- Job: closes the battery tray of a children's toy. It opens only with a screwdriver, and the screw must stay with it.
- Datum: centre of the tray, on the plane of its rim; x to the right as seen from outside, z up.
- Rim corners, symmetric about x = 0: (6, -29.7), (11, -33), (31, -33), (35.5, -28), (35.5, 26), (32, 29.8).
- Slots in the tray's wall at x = 34 to 35.5: centred at z = -17 and 15, 8.4 long, from 1.4 to 3.2 below the rim.
- Screw at (-28, -10): M3 x 10, head 5.6 x 2.4, waist 2.2, thread only on the last 4 mm. The tray's boss starts 2.9 below the rim, its threaded insert at 7.4.
- Three 14.5 mm cells at x = -15, 0, 15, up to 0.2 below the rim.
- Dry indoor use; 100,000 a year.

One screw and two hooks on the opposite edge hold the door, so there is only one screw to undo. It is an ABS moulding, a 1.5 mm plate with a 0.7 mm bevel.

Each hook is 8 wide and 1.4 thick. It reaches 1.3 mm under the tray's wall, with 0.2 mm of play above and below. Hooks like these would normally need slides. Here the plate is notched right above them, so the upper mould half reaches their top faces and the tool stays a plain two-plate one.

The screw sits in a cup 2.9 mm deep, which rests on the tray's boss and sinks the head by 0.5 mm. The hole in its floor is 2.5 mm: free on the 2.2 waist, too small for the 3 mm thread. With the head seated, the tip reaches 11.4 mm, so all 4 mm of thread lie in the insert.

Two ribs, 2.4 mm deep, stiffen the plate. They do not keep the cells apart: these have 0.5 mm between them and 1.7 mm to a rib, so they touch each other first. Their jackets insulate them, so this does no harm.

The ribs, the hooks and the cup with its well and hole have 1° of draft, since without it their upright faces would scrape along the steel as the mould opens and the door is pushed out. This moves them by 0.05 mm at most, over the 3 mm height of a hook, and always toward more play.

The model, in CadQuery:

```python
"""Battery door."""

import math
import cadquery as cq


def lean(height, degrees):
    return height * math.tan(math.radians(degrees))


def flipped(points):
    return [(-p[0], *p[1:]) for p in points]


def both(points):
    """A symmetric outline from its +x half."""
    return list(points) + flipped([p for p in points if p[0]])[::-1]


DRAFT = 1.5
SHUT_OFF = 3  # where the halves of a mould meet through an opening
DOOR_DRAFT = 1  # of the ribs, the hooks and the cup with its well
CELL_PITCH = 15
CELL_Z = 186
BOX = [(6, 156.3), (11, 153), (31, 153), (35.5, 158), (35.5, 212), (32, 215.8)]
BOX_WALL = 1.5
DOOR_CUP = 2.9
DOOR_SCREW = (28, 176)
HOOKS_Z, HOOK_WIDE, HOOK_X, HOOK_T, HOOK_CATCH, HOOK_PLAY = (169, 201), 8, -33.7, 1.4, 1.3, 0.2  # the door hooks into two slots of the wall opposite its screw
CAPTIVE_WAIST = 2.2
CAPTIVE_HEAD = (5.6, 2.4)


def shrunk(outline, by):
    """The outline with every side moved inward."""
    corners = [complex(*p) for p in outline]
    way = math.copysign(1, sum((a.conjugate() * b).imag for a, b in zip(corners, corners[1:] + corners[:1])))
    moved = []
    for before, here, after in zip(corners[-1:] + corners[:-1], corners, corners[1:] + corners[:1]):
        n, m = (1j * way * side / abs(side) for side in (here - before, after - here))
        point = here + by * (n + m) / (1 + (n.conjugate() * m).real)
        moved.append((point.real, point.imag))
    return moved


def pad(outline, top, bevel):
    """A drafted extrusion of a polygon, bevelled at its top."""
    levels = [(0, 0), (top - bevel, 0), (top, bevel)]
    rings = [[(*p, z) for p in shrunk(outline, edge + lean(z, DRAFT))] for z, edge in levels]
    sides = [(a[k - 1], a[k], b[k], b[k - 1]) for a, b in zip(rings, rings[1:]) for k in range(len(outline))]
    faces = [
        cq.Face.makeFromWires(cq.Wire.makePolygon(corners, close=True))
        for corners in (rings[0], *sides, rings[-1])
    ]
    return cq.Workplane(obj=cq.Solid.makeSolid(cq.Shell.makeShell(faces)))


def post(at, d, start, end, draft):
    """A round post or hole along Z, d across at its start; with draft it narrows toward its end."""
    length = abs(end - start)
    return cq.Workplane(
        obj=cq.Solid.makeCone(
            d / 2, d / 2 - lean(length, draft), length, cq.Vector(*at, start), cq.Vector(0, 0, end - start)
        )
    )


def block(u0, u1, centres, wide, top, depth, draft):
    """Blocks from u0 to u1 in x, centred on each y, that narrow downward from their top."""
    return (
        cq.Workplane("XY", origin=(0, 0, top))
        .pushPoints([((u0 + u1) / 2, y) for y in centres])
        .rect(u1 - u0, wide)
        .extrude(-depth, taper=draft)
    )


def door_wells(screw):
    """What the mould's upper half forms under the door's rim: the screw's well, and the top of each hook."""
    height = BOX_WALL + 2
    grow = lean(height, SHUT_OFF)
    notches = block(
        -HOOK_X - grow,
        BOX[3][0] + 2 + grow,
        HOOKS_Z,
        HOOK_WIDE + 0.2 + 2 * grow,
        height - HOOK_T - HOOK_PLAY,
        height,
        SHUT_OFF,
    )
    well = post(screw, CAPTIVE_HEAD[0] + 0.5, BOX_WALL - DOOR_CUP, BOX_WALL, -DOOR_DRAFT)
    return well, notches


def make_battery_door():
    """Drawn as seen from outside: x runs to the right, y is the brief's z plus 186 (CELL_Z), and z points outward from the tray's rim.
    DOOR_SCREW and HOOK_X are given as seen from inside the tray, so their x changes sign here.
    The screw's thread is wider than its hole here, so the screw stays in the door."""
    (screw,), foot = flipped([DOOR_SCREW]), -2 * HOOK_T - HOOK_PLAY
    door = pad(both(BOX), BOX_WALL, bevel=0.7)
    door = door.union(post(screw, CAPTIVE_HEAD[0] + 2.8, 0, -DOOR_CUP, DOOR_DRAFT))
    # ribs that stiffen the plate, over the gaps between the cells
    for x in (-CELL_PITCH / 2, CELL_PITCH / 2):
        door = door.union(block(x - 0.6, x + 0.6, [CELL_Z], 40, 0, 2.4, DOOR_DRAFT))
    door = door.union(
        block(-HOOK_X - HOOK_T, HOOK_CATCH + 0.3 - HOOK_X, HOOKS_Z, HOOK_WIDE, 0, -foot, DOOR_DRAFT)
    )
    for well in door_wells(screw):
        door = door.cut(well)
    return door.cut(post(screw, CAPTIVE_WAIST + 0.3, -DOOR_CUP, 0, -DOOR_DRAFT))


result = make_battery_door()
```
